This is the side wall next to the wearer in the right hip drive of an exoskeleton. It fills z = 47 to 62 from the drive's outer face. The joint axis is the centre, x runs along the thigh, and forward is -y.

- Output bearing: 52 × 7 mm, from z = 47.5.
- The output carries a lug on a 32 mm radius, 7.6 mm wide, 10° long between the centres of its round ends, reaching z = 52.5. It swings from -69° to +60° and must be stopped there at 120 N m.
- A cable, 5 mm thick and 7.5 mm high (a power twin of 3.4 × 6.8 mm with a signal ribbon of 1.5 × 7.5 mm lying loose on it), winds round the bearing between the output's face at z = 46.5 and this wall, inside a turning fin of 62.3 mm radius. Where it moves it may bend no tighter than R40, and it ends on this wall.
- Joint encoder: 30 × 3.5 mm, from z = 55.5.
- Motor parts near x = 101 reach z = 58.1.
- Length slide: 36 × 5 mm, flush outside, centred on y = -40.
- Posts: 12 mm, at (60, -46), (160, -50), (138, 20).
- Length lever: its M8 screw clamps the slide at (134, -40), through a 12 mm sleeve between the side walls.
- Cuff sleeve: 12 mm, up to z = 59 at (146, -5), with an 8.3 mm spigot.
- Front and rear covers: 2.9 mm tapping screws at (97, -53), (176, -53), (68, 23), (176, 22).
- 60 a year.

The cable decides the middle of this plate. A boss 75 mm across surrounds the bearing, so a 5 mm cable lying on it bends at R40. Round the boss a well goes down to z = 55.5. With a 0.5 mm slip disc on its floor, 8.5 mm remain for a 7.5 mm cable. The cable's end is potted behind a small jaw in a bay of the boss. It turns in tighter than R40 there, so the potting must hold it still from the bay's mouth on. A groove 4 mm deeper, behind the disc, leads it away with twin and ribbon flat side by side.

The boss also holds the stop: an arc-shaped slot, 8 mm wide and 6 mm deep, from -74.5° to 65.5°. That is the lug's swing and half its length, plus 0.5° at each end. At 120 N m the lug presses with 3.75 kN on 7.6 × 5.5 mm, about 90 MPa, which 6061-T6 bears.

The bearing's seat leaves 0.2 mm of end float. Pockets over the motor go down to a 3 mm skin to clear its parts. The slide's groove is 5 mm deep outside. The plate is milled from both faces.

The part in FreeCAD (millimetres):

```python
"""Hip inner plate B. It is built as its mirror image, with forward at +y, and mirrored at the end into the brief's axes."""

import math
import FreeCAD as App
import Part
from FreeCAD import Vector

HIP_RANGE = (-21, 108)
HIP_ARM_ANGLE = 48
WIDTH, PLATE, SKIN = 62, 15, 2.5
INNER = WIDTH - PLATE
HEAD_R = 67
REACH = 184
FRONT = 68
PLATE_FRONT = 62
PLATE_REAR = 28
SLIDE_Y = 40
SLIDE_W = 36
SLIDE_T = 5
SLIDE_START = 4
SLIDE_SCREWS = [(x, SLIDE_Y) for x in (78, 116, 176)]
LENGTH_STUD = (134, SLIDE_Y)
CUFF_STUD = (146, 5)
STUD_HOLE = 8.4
POSTS, POST_D, POST_SEAT = [(60, 46), (160, 50), (138, -20)], 12, 1.5
FRONT_BOSSES, REAR_BOSSES, BOSS_SUNK = [(97, 53), (176, 53)], [(68, -23), (176, -22)], 3.5
ENCODER_SCREWS = [(0, -11), (0, 11)]
JOURNAL_Z = 47.5
JOURNAL_W = 7
SEAT_6808 = 52.015
END_FLOAT = 0.2  # one seat of each pair is deeper, so that tolerances cannot preload the bearings
STOP_R, STOP_W, STOP_DEPTH, LUG_ARC, OVERTRAVEL = 32, 8, 6, 5, 0.5
LOOP_BOSS_R = 37.5
FIN_R = 62.3
LOOP_FLOOR = 55.5
LOOP_ANCHOR = 160
CLEAR = {2.5: 2.9, 3: 3.4, 4: 4.5, 5: 5.5, 6: 6.6, 8: 9}
HEADS = {"ISO10642": {3: (6.72, 1.86, 2), 4: (8.96, 2.48, 2.5), 5: (11.2, 3.1, 3)}}
Z = Vector(0, 0, 1)


def on(z, spots=((0, 0),)):
    return [Vector(x, y, z) for x, y in spots]


def outline(*corners):
    """A flat wire through corners (x, y) or (x, y, radius)."""
    arcs, ends = [], []
    for before, here, after in zip(corners[-1:] + corners[:-1], corners, corners[1:] + corners[:1]):
        p, r = Vector(here[0], here[1], 0), here[2] if len(here) > 2 else 0
        a = (Vector(before[0], before[1], 0) - p).normalize()
        b = (Vector(after[0], after[1], 0) - p).normalize()
        half = a.getAngle(b) / 2
        start, end = p + a * (r / math.tan(half)), p + b * (r / math.tan(half))
        ends.append((start, end))
        if r:
            middle = p + (a + b).normalize() * (r / math.sin(half) - r)
            arcs.append(Part.Arc(start, middle, end).toShape())
        else:
            arcs.append(None)
    edges = []
    for arc, here, after in zip(arcs, ends, ends[1:] + ends[:1]):
        if arc:
            edges.append(arc)
        edges.append(Part.LineSegment(here[1], after[0]).toShape())
    return Part.Wire(edges)


def prism(wire, z0, z1):
    return Part.Face(wire).translated(Vector(0, 0, z0)).extrude(Vector(0, 0, z1 - z0))


def block(x0, x1, y0, y1, z0, z1, r=0):
    return prism(outline((x0, y0, r), (x1, y0, r), (x1, y1, r), (x0, y1, r)), z0, z1)


def slot(a, b, width, z0, z1):
    a, b = Vector(a[0], a[1], 0), Vector(b[0], b[1], 0)
    along = (b - a).normalize() * (width / 2)
    across = Z.cross(along)
    return prism(Part.Wire([
        Part.LineSegment(a - across, b - across).toShape(),
        Part.Arc(b - across, b + along, b + across).toShape(),
        Part.LineSegment(b + across, a + across).toShape(),
        Part.Arc(a + across, a - along, a - across).toShape(),
    ]), z0, z1)


def polar(radius, angle):
    return Vector(radius * math.cos(math.radians(angle)), radius * math.sin(math.radians(angle)), 0)


def arc_slot(radius, angles, width, z0, z1):
    """A slot with round ends along an arc about the origin."""
    start, end = angles
    middle = (start + end) / 2
    inside, outside = radius - width / 2, radius + width / 2
    start_tip = polar(radius, start) - polar(width / 2, start + 90)
    end_tip = polar(radius, end) + polar(width / 2, end + 90)
    return prism(Part.Wire([
        Part.Arc(polar(outside, start), polar(outside, middle), polar(outside, end)).toShape(),
        Part.Arc(polar(outside, end), end_tip, polar(inside, end)).toShape(),
        Part.Arc(polar(inside, end), polar(inside, middle), polar(inside, start)).toShape(),
        Part.Arc(polar(inside, start), start_tip, polar(outside, start)).toShape(),
    ]), z0, z1)


def rod(d, z0, z1):
    return Part.makeCylinder(d / 2, z1 - z0, Vector(0, 0, z0))


def hole(d, depth, spots, way=Vector(0, 0, -1)):
    return [Part.makeCylinder(d / 2, depth, p, way) for p in spots]


def mouth(d, size, spots, way=Vector(0, 0, -1)):
    return [Part.makeCone(d / 2 + size, d / 2, size, p, way) for p in spots]


def seat(d, depth, spots, way=Vector(0, 0, -1)):
    """A fitting bore with its lead-in."""
    return hole(d, depth, spots, way) + mouth(d, 0.4, spots, way)


def countersunk(d, depth, spots):
    return hole(CLEAR[d], depth, spots) + mouth(CLEAR[d], (HEADS["ISO10642"][d][0] - CLEAR[d]) / 2, spots)


def cut_all(part, tools):
    for tool in tools:
        part = part.cut(tool)
    return part.removeSplitter()


# Plate outline
part = rod(2 * HEAD_R, INNER, WIDTH)
part = part.fuse(Part.makeBox(REACH, PLATE_FRONT + PLATE_REAR, PLATE, Vector(0, -PLATE_REAR, INNER))).removeSplitter()
part = cut_all(part, [prism(outline((-8, FRONT + 2), (0, PLATE_FRONT, 4), (HEAD_R, PLATE_FRONT), (HEAD_R, FRONT + 2)), INNER, WIDTH)])
part = part.makeFillet(4, [e for e in part.Edges
                           if abs(e.CenterOfMass.y + PLATE_REAR) < 1e-3 and 0 < e.CenterOfMass.x < HEAD_R])
part = part.makeChamfer(1, [e for e in part.Edges if abs(e.CenterOfMass.z - WIDTH) < 1e-4])

# Room for the cable's loop, the brake and the encoders
floor, deep = WIDTH - SLIDE_T - 2, WIDTH - 3
rear = [(76, -17), (84, -25, 6), (120, -25, 6), (129, -14, 6), (129, -2.5, 3), (153, -2.5, 3), (153, -24, 4.2), (169, -24, 4.2), (169, -15, 3), (180, -15, 4.2)]
part = cut_all(part, [
    rod(2 * FIN_R + 4, INNER, LOOP_FLOOR),
    prism(outline((30, -17), *rear, (180, 33, 4.2), (30, 33)), INNER, floor),
    prism(outline((44, -17, 6), *rear, (180, 19, 4.2), (44, 19, 6)), INNER, deep),
])
part = part.fuse(rod(2 * LOOP_BOSS_R, INNER, LOOP_FLOOR)).removeSplitter()

groove = (LOOP_BOSS_R + 3.5, FIN_R - 3.5)
hub_angles = [HIP_ARM_ANGLE - angle for angle in HIP_RANGE]  # how the hub stands at both ends of the joint's range
part = cut_all(part, [
    arc_slot(sum(groove) / 2, (108, 360), groove[1] - groove[0], INNER, WIDTH - SKIN),
    *seat(SEAT_6808, JOURNAL_Z + JOURNAL_W + END_FLOAT - INNER, on(INNER), Z),  # bearing 6808
    rod(48, INNER, floor),
    rod(34, INNER, deep),
    slot((10, 0), (52, 0), 5.6, INNER, deep),
    arc_slot(STOP_R, (min(hub_angles) - LUG_ARC - OVERTRAVEL, max(hub_angles) + LUG_ARC + OVERTRAVEL), STOP_W, INNER, INNER + STOP_DEPTH),
    *countersunk(3, 3, on(WIDTH, ENCODER_SCREWS)),
    *countersunk(5, PLATE, on(WIDTH, POSTS[2:])),
])

# What both side plates have: slide groove, stud holes, post and cover screws
slide_floor, half = WIDTH - SLIDE_T, SLIDE_W / 2 + 0.1
part = cut_all(part, [
    block(SLIDE_START - 1, REACH + 10, SLIDE_Y - half, SLIDE_Y + half, slide_floor, WIDTH, 6),
    block(69, 91, 48, 59, INNER, slide_floor - 2, 4.2),
    block(104, 151, 49, 59, INNER, slide_floor - 2, 4.2),
    *hole(STUD_HOLE, PLATE, on(WIDTH, [LENGTH_STUD, CUFF_STUD])),
    *countersunk(5, PLATE, on(slide_floor, POSTS[:2])),
    *seat(POST_D, POST_SEAT, on(INNER, [*POSTS, LENGTH_STUD]), Z),
    *hole(CLEAR[3], PLATE, on(WIDTH, FRONT_BOSSES + REAR_BOSSES)),
    *hole(6.2, BOSS_SUNK, on(slide_floor, FRONT_BOSSES) + on(WIDTH, REAR_BOSSES)),
    *hole(5, PLATE, on(WIDTH, SLIDE_SCREWS)),
])

part = cut_all(part, [block(-5, 26, 50, FRONT, INNER, LOOP_FLOOR)])  # the fin passes under the front cover
# The cable is potted behind a jaw in a bay of the boss, and leaves by the groove behind the slip disc, twin and ribbon flat side by side
part = cut_all(part, [arc_slot(LOOP_BOSS_R, (LOOP_ANCHOR - 38, LOOP_ANCHOR + 55), 15, INNER, WIDTH - SKIN)])
part = part.fuse(arc_slot(LOOP_BOSS_R - 1, (LOOP_ANCHOR - 8, LOOP_ANCHOR + 8), 2, INNER, WIDTH - SKIN)).removeSplitter()
part = cut_all(part, [slot((48, -16), (66, -2), 16, INNER, WIDTH - SKIN)])

result = part.mirror(Vector(0, 0, 0), Vector(0, 1, 0))
Part.show(result)
```
